On a powered glove, this part holds the ends of two line sheaths in the palm and passes their push to the glove's cloth and thumb splint; 150 are needed a year. From a datum in the wrist (x to the fingers, y to the thumb, z out of the back of the hand), the sheaths' brass ends have their noses at (64, 9.5, -21.5) and (63, -8, -23.5), point 30° and 15° toward the thumb and 16° up, and each push forward with up to 56 N; they are 4.4 mm across and 8 long, with a 5.8 mm collar, 1 mm thick, at the rear. The cloth's face lies about 25 mm below the datum at x = 39 and 19 mm at x = 63, and the cloth ends at y = 1, beyond which the palm is bare. The 1.8 mm splint, to which the plate is glued, lies over cloth and palm where x is under 46 and y over -7, and the splinted ball of the thumb, 31 mm thick, runs from (26, 17, -12) along (0.69, 0.15, -0.71) for 33 mm.

The plate must follow a curved palm and hold two sockets at different compound angles. Printing in PA12 gives both in one piece, and 150 a year wouldn't repay a mould.

It covers 24 x 32 mm and is 3.6 mm thick. Where the splint lies beneath, a rebate takes away the inner 1.8 mm, so the plate sits flat on cloth and splint and locates on the splint's edge. It is glued to the splint, since the forward push draws it off the splint's front edge. In front of the splint, where y is over 1, it has no cloth beneath: there it stands 1.6 mm off the bare palm, and carries the index finger's socket. The thumb's side is cut back about 3 mm clear of the splinted ball.

Each socket is 7.2 mm across with a 4.7 mm bore. Its rear face takes the push on the collar: 56 N on a ring from 5.0 to 5.8 mm, or 6.8 mm², is about 8 MPa. The socket ends 0.5 mm short of the brass nose, so the line bends over brass and not over nylon. Rows of 1.2 mm holes, about 4 mm apart, let it be sewn to the cloth.

The part in CadQuery (millimetres):

```python
"""Palm plate."""

import math
import cadquery as cq

THUMB_BONE = 47
THUMB_ROOT = (cq.Location((26, 17, -12), (0, 0, 1), 12) * cq.Location((0, 0, 0), (0, 1, 0), 45)
              * cq.Location((0, 0, 0), (1, 0, 0), -150) * cq.Location((THUMB_BONE, 0, 0)))  # its pad faces the index finger's
PALM = [(-16, -30, 30, -25, 24, 5, 2), (0, -30, 30, -25, 24, 5, 2), (16, -30, 30, -25, 22, 5, 2), (32, -42, 29, -25, 17, 0, 2.3),
        (50, -52, 27, -20, 13.5, -3, 2.8), (68, -55, 28, -16.5, 11.5, -5, 3.2)]
THENAR = [(-48, 9), (-40, 12.5), (-30, 13.2), (-22, 12.5), (-14, 11.6)]  # ball of the thumb: x behind its knuckle, radius
WEB, WEB_R = [(34, 19, -10), (53, 19, -7), (44, 21, -30)], 7  # corners and half the thickness of the web between thumb and index
WRAP_EASE, WRAP_T = 0.1, 1.5
WRAP_OUT = WRAP_EASE + WRAP_T
FOLDS = [(36, 9, 3.2, 0.3), (64, 9, 3.4, 0.25), (98, 13, 4.2, 0), (132, 10, 3.4, -0.2)]
FOLD_RISE = (0.9, 0.8, 1, 0.6, 0, 0)  # their share at each row of PALM
PLATE_T, FLESH_ROOM = 1.8, 0.4  # wall of the splint, and half the palm plate's thickness; the splint's play round bare skin
SPLINT_Y = -7
SPLINT_NOTCH = (46, 15)
PLATE_AT, PLATE_SIZE, PLATE_R = (51, -5), (24, 32), 6  # plate in the palm
FERRULE_D = 4.4
FERRULE_L = 8
COLLAR_D = 5.8
COLLAR_T = 1
SOCKET_D, SOCKET_SHORT, SOCKET_PLAY, SOCKET_ROOM, SOCKET_FOOT = 7.2, 0.5, 0.3, 1.5, 6.5  # it ends short of the ferrule's nose, so a line touches only the bell
SOCKETS = {
    "Index": cq.Location((64, 9.5, -21.5), (0, 0, 1), 30) * cq.Location((0, 0, 0), (0, 1, 0), -16),
    "Middle": cq.Location((63, -8, -23.5), (0, 0, 1), 15) * cq.Location((0, 0, 0), (0, 1, 0), -16),
}
STITCH_D, STITCH_PITCH, STITCH_REACH = 1.2, 4, 5
PLATE_STITCHES = [((44, -18, -24), (60, -18, -21)), ((42, -14, -25), (42, -10, -25)), ((46, -14.5, -24), (58, -14.5, -21)),
                  ((49, -3, -23), (61, -1.5, -20))]
GLUE_GAP = 0.1


def stitch_rows(rows):
    """Places of stitch holes at even steps along rows."""
    places = []
    for first, last in rows:
        run = cq.Vector(last) - cq.Vector(first)
        steps = round(run.Length / STITCH_PITCH)
        places += [cq.Vector(first) + run * (k / steps) for k in range(steps + 1)]
    return places


def girth(row, grow, folds=0):
    """One section of the hand, grown by a wall; folds is the share of the cuff's folds that stands on it."""
    x, y0, y1, z0, z1, mid, n = row

    def place(angle):
        c, s = math.cos(math.radians(angle)), math.sin(math.radians(angle))
        out = folds * sum(high * math.exp(-(((angle - at - drift * x + 180) % 360 - 180) / wide) ** 2) for at, wide, high, drift in FOLDS)
        size = (abs(c) ** n + abs(s) ** n) ** (-1 / n)
        return cq.Vector(x, (y0 + y1) / 2 + ((y1 - y0) / 2 + out) * size * c, mid + ((z1 - mid if s > 0 else mid - z0) + out) * size * s)

    angles = [225 + 6 * k for k in range(60)]  # the loft's seam lies on the little finger's side
    points = [place(a) + (place(a + 1) - place(a - 1)).cross(cq.Vector(1, 0, 0)).normalized() * grow for a in angles]
    return cq.Wire.assembleEdges([cq.Edge.makeSpline(points, periodic=True, parameters=list(range(61)))])


def palm_form(grow, folded=True):
    sections = [girth(row, grow, rise * folded) for row, rise in zip(PALM, FOLD_RISE)]
    return cq.Workplane(obj=cq.Solid.makeLoft(sections))


def thenar_form(grow):
    outline = [(x, r + grow) for x, r in THENAR]
    ball = (
        cq.Workplane("XY")
        .moveTo(THENAR[0][0] - grow, 0)
        .lineTo(*outline[0])
        .spline(outline[1:], includeCurrent=True)
        .lineTo(THENAR[-1][0], 0)
        .close()
        .revolve(360, (0, 0, 0), (1, 0, 0))
    )
    return ball.val().moved(THUMB_ROOT)


def web_form(grow):
    a, b, c = map(cq.Vector, WEB)
    plane, r = cq.Plane(a, b - a, (b - a).cross(c - a)), WEB_R + grow
    corners = [plane.toLocalCoords(p).toTuple()[:2] for p in (a, b, c)]
    return (
        cq.Workplane(plane)
        .workplane(offset=-r)
        .polyline(corners)
        .close()
        .offset2D(r)
        .extrude(2 * r)
        .faces(cq.selectors.ParallelDirSelector(plane.zDir))
        .edges()
        .fillet(r - 1)
    )


def socket_boss():
    """Holds a ferrule, on a foot toward the hand."""
    return (
        cq.Workplane("YZ", origin=(COLLAR_T - FERRULE_L, 0, 0))
        .center(0, SOCKET_FOOT / 2)
        .slot2D(SOCKET_FOOT + SOCKET_D, SOCKET_D, 90)
        .extrude(FERRULE_L - COLLAR_T - SOCKET_SHORT)
        .faces("|X")
        .edges()
        .fillet(0.5)
    )


def socket_bore():
    """The ferrule's way in, its seat, and free room before its bell."""
    r, collar, mouth = (FERRULE_D + SOCKET_PLAY) / 2, (COLLAR_D + SOCKET_PLAY) / 2, COLLAR_T - FERRULE_L
    return (
        cq.Workplane("XY")
        .polyline([(mouth - FERRULE_L - 2, 0), (mouth - FERRULE_L - 2, collar), (mouth, collar), (mouth, r + 0.15),
                   (mouth + 0.5, r), (SOCKET_ROOM, r), (SOCKET_ROOM, 0)])
        .close()
        .revolve(360, (0, 0, 0), (1, 0, 0))
    )


plate = (
    cq.Workplane("XY", origin=(*PLATE_AT, -30))
    .box(*PLATE_SIZE, 30, centered=(True, True, False))
    .edges("|Z")
    .fillet(PLATE_R)
    .intersect(palm_form(WRAP_OUT + 2 * PLATE_T, folded=False))
)
for socket in SOCKETS.values():
    plate = plate.union(socket_boss().val().moved(socket))

rebate = palm_form(WRAP_OUT + PLATE_T).intersect(
    cq.Workplane("XY", origin=(0, SPLINT_Y - GLUE_GAP, -80)).box(SPLINT_NOTCH[0] + GLUE_GAP, 80, 160, centered=False)
)
plate = (
    plate.cut(palm_form(WRAP_OUT))
    .cut(rebate)  # its rebate locates it on the splint
    .cut(web_form(FLESH_ROOM + PLATE_T + GLUE_GAP))
    .cut(thenar_form(3 * PLATE_T))
)
for socket in SOCKETS.values():
    plate = plate.cut(socket_bore().val().moved(socket))

stitches = cq.Workplane("XY").pushPoints(stitch_rows(PLATE_STITCHES)).cylinder(2 * STITCH_REACH, STITCH_D / 2)
result = plate.cut(stitches)
```
